When a short circuit of about 2,500 A or more flows, this piece is pulled against a magnet yoke and its thin striker trips the breaker; with one per pole, 300,000 are needed a year. The yoke's two pole faces are 3 mm wide and 23 mm apart over their outsides, and reach 15.5 mm above the pin on which armature and striker swing 20 degrees; the striker lies against the armature's front, 4 mm ahead of the pole faces when closed. Below, a 5 mm return spring is centred 4.5 mm above the pin at its fixed rear end and, when closed, 5.7 mm above it at its front end, on a peg of the striker; above, the trip bar's finger comes down to 16.2 mm; the air is indoor, from −5 °C, warmed by a heater near 105 °C.

The armature only has to bridge two poles, so it is a plain block, 23 x 7 x 4 mm, blanked from DC01. Soft low-carbon steel takes up flux readily and keeps little of it afterwards, so the spring can return the armature.

Its 23 mm length spans the full width of both pole faces. The flux from one pole enters through 3 x 7 = 21 mm² and runs along a section of 4 x 7 = 28 mm², so the armature does not choke what the poles deliver.

The height is set from both sides. The top stops level with the poles, 0.7 mm under the finger, which swings over it as the bar trips. The lower edge is 8.5 mm above the pin. When closed, the spring's front end reaches 5.7 + 2.5 = 8.2 mm, which leaves only 0.3 mm, so the block can't grow downward.

The corners have a 1 mm radius. The block is welded to its striker while bare and nickel plated afterwards, so that plating doesn't disturb the weld.

The part in build123d (millimetres):

```python
"""Armature. About its pin, as pulled in."""

from build123d import *

MAGNET_W = 23
POLE_Y = -46.7
POLE_Z = (19, 26)
ARMATURE = (-46.5, 10.5)
ARMATURE_T = 4
HINGE_FACE = POLE_Y + ARMATURE_T - ARMATURE[0]

with BuildPart() as armature:
    with BuildSketch(Plane.XZ.offset(-HINGE_FACE)), Locations((0, sum(POLE_Z) / 2 - ARMATURE[1])):
        RectangleRounded(MAGNET_W, POLE_Z[1] - POLE_Z[0], 1)
    extrude(amount=ARMATURE_T)

result = armature.part
```
